An air clamp lowers this part on a row of seven connector shells and holds them while they are soldered from above.

- Datum: middle of the row, on top of the nest that the part lands on. The nest is 145 mm long and 56 mm deep.
- Shells: 12 × 30 mm, at 18 mm pitch, tops 0.1 mm below the datum. The joint is 8 × 5 mm, centred 6.5 mm in front of the middle.
- Four cylinder rods end at the datum, 81.5 mm left and right and 12 mm front and back, each with an M3 thread. Together they pull with up to 140 N.
- Two silicone strips, 3 mm wide, 2 mm thick and 122 mm long, lie 14.1 mm front and back of the middle. Each should be squeezed 0.6 mm on the shells.
- A solder needle comes in from the side at about 45°; irons pass close above.
- Solder must not stick to it.
- Quantity: 600 a year.

The irons need an opening over every joint, and the strips need metal above both ends of each shell. Windows of 12 × 22 mm do both. A 2 mm bevel at 45° on their upper rims makes way for the needle; between windows 6 mm of metal remains below and 2 mm on top.

The plate is 3 mm anodised aluminium, which solder does not wet. Each end is pulled with 70 N, 9 mm outside the nest's edge: 70 × 9 / 90 mm³ = 7 N/mm², so thickness is set by the grooves and screw heads, not by strength.

The strips sit in grooves 1.3 mm deep and stand out 0.7 mm, which gives the 0.6 mm squeeze. The M3 screws are countersunk so that nothing stands up under the irons. A laser cuts the outline and windows; the mill then adds bevels, grooves and screw seats.

The model, in build123d:

```python
"""Window plate. Two silicone strips in its underside press the parts down, and keep the metal off them."""

import math
from build123d import *

UP = (0, 0, 1)
CLEARANCE = {2: 2.4, 3: 3.4, 4: 4.5, 5: 5.5, 6: 6.6, 8: 9}
NESTS = 7
NEST_PITCH = 18
WINDOW_PLATE = (184, 60, 3)
WINDOW = (12, 22)
CYLINDER_X = 81.5
ROD_YS = (-12, 12)
TOOLING_HOLE = 3
STRIP = (122, 3, 2)
STRIP_Y = 14.1
STRIP_SINK = 1.3
WINDOW_BEVEL = 2


def grid(xs, ys, zs):
    """Every point of these coordinates; each is a number or several."""
    xs, ys, zs = (v if isinstance(v, (tuple, list)) else (v,) for v in (xs, ys, zs))
    return [(x, y, z) for x in xs for y in ys for z in zs]


def pair(distance, middle=0):
    return middle - distance / 2, middle + distance / 2


def area(x, y, radius=0, mode=Mode.ADD):
    """A rectangle of a sketch between two limits on each axis; one number is a width about zero."""
    (x0, x1), (y0, y1) = (sorted(v) if isinstance(v, (tuple, list)) else pair(v) for v in (x, y))
    with Locations(((x0 + x1) / 2, (y0 + y1) / 2)):
        RectangleRounded(x1 - x0, y1 - y0, radius, mode=mode) if radius else Rectangle(x1 - x0, y1 - y0, mode=mode)


def facing(points, way):
    return [Plane(p, z_dir=way).location for p in points]


def boss(points, way, d, length, mode=Mode.ADD):
    """A cylinder from each point along the way; a negative length goes into the face."""
    with Locations(*facing(points, way)):
        Cylinder(d / 2, abs(length), align=(Align.CENTER, Align.CENTER, Align.MIN if length > 0 else Align.MAX), mode=mode)


def recess(points, way, d, depth):
    boss(points, way, d, -depth, Mode.SUBTRACT)


def funnel(points, way, d, angle, below=0):
    with Locations(*(place * Pos(0, 0, -below) for place in facing(points, way))):
        Cone(0, d / 2, d / 2 / math.tan(math.radians(angle / 2)), align=(Align.CENTER, Align.CENTER, Align.MAX), mode=Mode.SUBTRACT)


def drill(points, way, d, depth, blind=False):
    """Holes in the face that looks along the way; a blind one has a flat floor."""
    recess(points, way, d, depth)


def countersink(points, way, m, depth):  # ISO 10642
    recess(points, way, CLEARANCE[m], depth)
    funnel(points, way, 2.24 * m, 90)


def bevel_rims(face, width, angle):
    """Chamfers the openings in a face; the angle is that of the cutter's point."""
    chamfer([edge for rim in face.inner_wires() for edge in rim.edges()], width, width / math.tan(math.radians(angle / 2)), reference=face)


width, depth, t = WINDOW_PLATE
with BuildPart() as plate:
    with BuildSketch():
        area(width, depth, 1)
        with GridLocations(NEST_PITCH, 1, NESTS, 1):
            RectangleRounded(*WINDOW, 1, mode=Mode.SUBTRACT)
    extrude(amount=t)
    bevel_rims(plate.faces().sort_by(Axis.Z)[-1], WINDOW_BEVEL, 90)
    with BuildSketch():
        with GridLocations(1, 2 * STRIP_Y, 1, 2):
            SlotCenterToCenter(STRIP[0], STRIP[1] + 0.2)
    extrude(amount=STRIP_SINK, mode=Mode.SUBTRACT)
    countersink(grid(pair(2 * CYLINDER_X), ROD_YS, t), UP, 3, t)
    drill(grid(pair(width - 30), 0, t), UP, TOOLING_HOLE, t)

result = plate.part
```
